Inside a toy quadcopter, this part guides a battery that users slide in from the tail. Datum: floor level under the aircraft's middle; x sideways, y toward the tail.

- Battery: 20 x 7.5 x 35 mm, underside at z = 17.3, front end at y = −14.5. A foam pad presses it down with 8 N.
- Crash: the battery pushes forward with 125 N.
- Two hull ribs, x = ±5.1 to ±6.4, up to z = 23.4, offer support at y = −16.1.
- Lower circuit board: top at z = 14.0, parts to z = 16.0; pegs 1.2 mm across, 0.8 mm proud, at (±7.2, −4.6) and (7.2, 14.8). It must be held down.
- Upper circuit board: underside at z = 26.4, over hull posts with tops at z = 25.4, x = ±11.9: 3.2 mm wide with 1.4 mm screws at y = 0, and 1.9 mm wide with 1.2 mm pegs at y = −5.5.
- Hull inside: 22 mm wide at z = 16.3, 27 mm at z = 25.4.
- Hull's mouth at the tail: sill at z = 16.3, from y = 17.5 to 19.2, 20.6 mm wide; the tail's rim above it is at z = 26.0.
- 200,000 a year.

The crash load decides the front. A 1.5 mm stop wall standing alone would bend at its foot: 125 N × 3.75 mm ÷ 7.1 mm³ = 66 MPa, too much for ABS. Laid against the two ribs it spans about 10.3 mm: 6.6 N/mm × (10.3 mm)² ÷ 8 ÷ 2.5 mm³ = 35 MPa. Its face has the draft of the ribs, so they touch over their height.

Injection-moulded ABS gives the smooth bay, 20.5 mm wide, with 1 mm floor and sides. Floor and sides flare at the tail to lead the battery in. The lower outside edges are chamfered to clear the narrowing hull.

Ears 1 mm thick fill the gap between posts and upper board, so that board's two screws clamp the cradle too. 

Three hollow feet drop from the floor to z = 14.0. They go over the pegs and hold the lower board down, with no screws of its own.

The part in build123d (millimetres):

```python
"""Cradle."""

import math
from functools import cache
from build123d import *

WALL = 1.0
DRAFT = 1.0
BOSS_D = 3.0
BOARD = 0.8
CAMERA_Z = 13.2
CAMERA_PEGS = [(7.2, -4.6), (-7.2, -4.6), (7.2, 14.8)]
PEG_D = 1.2
PEG_HOLE = 1.4
CELL_WIDTH = 20
CELL_Y = (-14.5, 20.5)
CELL_Z, BAY = 17.3, CELL_WIDTH + 0.5  # 8.7 clear under the tail's rim: the pouch may swell by a tenth and still slide
CRADLE_WALL, CRADLE_Y, CRADLE_SIDE_Z, CRADLE_DIP = 1.0, (-8, 16.6), 22.5, (4.2, 12)
CRADLE_CHAMFER, CRADLE_FILLET = 0.7, 0.8  # along the bilge, outside and inside
CRADLE_FOOT, BAY_FLARE = (3.4, 1.6), (1.2, 0.45)  # across and bore; length and depth of the lead-in
FLOOR_HALF, FLOOR_END = 9.5, 19.3  # of the floor, ahead of and behind the side walls
FLOOR_Z = CELL_Z - CRADLE_WALL
CRADLE_WINDOWS, CRADLE_WINDOW = (-3.5, 4), (9, 5)
STOP_WALL, STOP_Z = 1.5, 24  # the cell's front stop
STOP_FRONT = CELL_Y[0] - STOP_WALL - 0.15
POST_X, SCREW_POST_Y, PEG_POST_Y, PEG_POST = 11.9, 0, -5.5, PEG_D + 0.5
EAR_END, EAR_X = 2.7, 13.4
FLIGHT_Z = 26.4
POST_TOP = FLIGHT_Z - WALL
BOARD_HOLE = 1.6


def inset(points, by):
    """An anticlockwise polygon with each side moved in by that much."""
    out = []
    for a, b, c in zip(points[-1:] + points[:-1], points, points[1:] + points[:1]):
        m, n = (Vector(p[1] - q[1], q[0] - p[0]).normalized() for p, q in ((a, b), (b, c)))
        corner = Vector(b) + (m + n) * (by / (1 + m.dot(n)))
        out.append((corner.X, corner.Y))
    return out


def both_sides(half):
    """A whole outline from its +x half."""
    return [*half, *((-x, y) for x, y in reversed(half))]


def waterline(points, z, corner=0):
    wire = Wire.make_polygon([(x, y, z) for x, y in points])
    return Face(wire).fillet_2d(corner, wire.vertices()).outer_wire() if corner else wire


def faceted(sections):
    """A solid with straight facets from one polygon to the next."""
    return Solid.make_loft([Wire.make_polygon(s) for s in sections], ruled=True)


def pin(d, z0, z1, at=(0, 0), draft=DRAFT):
    """A drafted round post or core pin, d across at z0 and narrowing toward z1."""
    plane = Plane((*at, z0), z_dir=(0, 0, z1 - z0))
    if not draft:
        return Solid.make_cylinder(d / 2, abs(z1 - z0), plane)
    return Solid.make_cone(d / 2, d / 2 - abs(z1 - z0) * math.tan(math.radians(draft)), abs(z1 - z0), plane)


def prism(points, z0, z1, draft=DRAFT, corner=0):
    """A drafted rib or blade of steel, with that anticlockwise outline at z0 and narrowing toward z1."""
    narrow = inset(points, abs(z1 - z0) * math.tan(math.radians(draft)))
    return Solid.make_loft([waterline(points, z0, corner), waterline(narrow, z1, corner)], ruled=True)


def rect(x0, x1, y0, y1):
    (x0, x1), (y0, y1) = sorted((x0, x1)), sorted((y0, y1))
    return [(x0, y0), (x1, y0), (x1, y1), (x0, y1)]


def with_mirror(*solids):
    return [*solids, *(s.mirror(Plane.YZ) for s in solids)]


@cache
def cradle_body():
    """The cradle as a solid body, with all that is formed from below."""
    half = BAY / 2 + CRADLE_WALL + 0.1
    outline = both_sides([(FLOOR_HALF, STOP_FRONT), (FLOOR_HALF, CRADLE_Y[0]), (half, CRADLE_Y[0]), (half, CRADLE_Y[1]), (FLOOR_HALF, CRADLE_Y[1]), (FLOOR_HALF, FLOOR_END)])
    bilge = [(half - CRADLE_CHAMFER - 0.3, FLOOR_Z - 0.2), (half + 0.2, FLOOR_Z - 0.2), (half + 0.2, FLOOR_Z + CRADLE_CHAMFER + 0.3)]
    a, b = (v / 2 for v in CRADLE_WINDOW)
    with BuildPart() as part:
        add(prism(outline, FLIGHT_Z, FLOOR_Z, 0.5))
        add(with_mirror(faceted([[(x, y, z) for x, z in bilge] for y in (CRADLE_Y[0] - 1, FLOOR_END)])), mode=Mode.SUBTRACT)
        add(with_mirror(prism(rect(BAY / 2 - 2, EAR_X, CRADLE_Y[0] + 0.1, EAR_END), FLIGHT_Z, POST_TOP, corner=1.5)))
        for y, width in ((SCREW_POST_Y, BOSS_D), (PEG_POST_Y, PEG_POST)):  # room for the posts
            add(with_mirror(prism(rect(BAY / 2 - 0.3, EAR_X + 1, y - width / 2 - 0.3, y + width / 2 + 0.3), FLOOR_Z - 0.5, POST_TOP, 0.5)), mode=Mode.SUBTRACT)
        add([pin(CRADLE_FOOT[0], FLOOR_Z, CAMERA_Z + BOARD, at) for at in CAMERA_PEGS])  # feet round the pegs hold the camera board down
        add([pin(CRADLE_FOOT[1] + 0.1, CAMERA_Z + BOARD - 0.5, CELL_Z + 0.2, at) for at in CAMERA_PEGS], mode=Mode.SUBTRACT)
        add([prism(rect(-a, a, y - b, y + b), FLOOR_Z - 0.5, CELL_Z + 0.2, 2, 1.5) for y in CRADLE_WINDOWS], mode=Mode.SUBTRACT)
    return part.part


@cache
def cradle_room():
    """The cell's smooth bay with its lead-ins; the low stretch of each wall; the holes in the ears."""
    top, half, (length, depth) = FLIGHT_Z + 0.5, BAY / 2 + 0.08, BAY_FLARE
    side = [(half, CELL_Y[0] - 0.15), (half, CRADLE_Y[1] - length), (half + 2 * depth, CRADLE_Y[1] + length), (half + 2 * depth, FLOOR_END + 2)]
    ramp = [(FLOOR_END - 2 * length, CELL_Z + depth), (FLOOR_END + length, CELL_Z - 2 * depth), (FLOOR_END + length, CELL_Z + depth)]
    with BuildPart() as part:
        add(prism(both_sides(side), top, CELL_Z, 0.5))
        fillet(part.edges().group_by(Axis.Z)[0].filter_by(Axis.Y).group_by(SortBy.LENGTH)[-1], CRADLE_FILLET)
        add(faceted([[(x, y, z) for y, z in ramp] for x in (-FLOOR_HALF - 0.5, FLOOR_HALF + 0.5)]))
        add(prism(rect(-EAR_X - 1, EAR_X + 1, *CRADLE_DIP), top, CRADLE_SIDE_Z, 8))
        add(prism(rect(-FLOOR_HALF - 0.5, FLOOR_HALF + 0.5, CELL_Y[0] - 3, CELL_Y[0] + 1), top, STOP_Z))
        add(with_mirror(pin(BOARD_HOLE + 0.05, top, POST_TOP, (POST_X, SCREW_POST_Y)), pin(PEG_HOLE, top, POST_TOP, (POST_X, PEG_POST_Y))))
    return part.part


with BuildPart() as part:
    add(cradle_body())
    add(cradle_room(), mode=Mode.SUBTRACT)

result = part.part
```
